There is a hand hole in the front of a control post, through which the fitter pulls cables. It needs a lid that comes off with a screwdriver.

From the hole's centre: the hole is 56 mm wide and 36 mm high. M4 threads sit in the post 38 mm to the left and right. The post's face is 110 mm wide with rounded edges. A control box, 96 mm wide, is mounted on the same face, and its top edge is 27 mm below the centre.

The lid is in plain view and within reach of hands and trolleys, but carries no load. The room is dry. 60 a year.

With no load to carry, a flat plate is enough: 2 mm DC01, laser cut and powder coated. That thickness stays flat between two screws and takes a knock. A fold would add a step and gain nothing.

The plate is 96 mm wide, in line with the control box below it. It overlaps the hole by 20 mm at each side, which leaves room for the screws, and stays off the post's rounded edges.

The height is 52 mm. That covers 8 mm above and below the hole, and leaves 1 mm to the box, so the lid comes off without loosening anything else.

Two 4.5 mm holes, 76 mm apart, take the M4 screws with a little play for the post's threads. The corners have a 3 mm radius, because people brush past them.

The part in FreeCAD (millimetres):

```python
"""Duct cover. The origin lies on the post's face, 205 below the hole's centre, at the middle of the control box; Y points up."""

import FreeCAD as App
import Part
from FreeCAD import Vector

PANEL_W = 96
FACE_T = 2
PILLAR_U = 38
COVER_FACE = (179, 231, (205,))


def face_plate(low, high, rows):
    plate = Part.makeBox(PANEL_W, high - low, FACE_T, Vector(-PANEL_W / 2, low, 0))
    corners = [
        e for e in plate.Edges
        if e.BoundBox.ZLength > FACE_T / 2
    ]
    plate = plate.makeFillet(3, corners)
    holes = [
        Part.makeCylinder(2.25, FACE_T + 2, Vector(u, v, -1))
        for v in rows for u in (-PILLAR_U, PILLAR_U)
    ]
    return plate.cut(holes)


result = face_plate(*COVER_FACE)
Part.show(result)
```
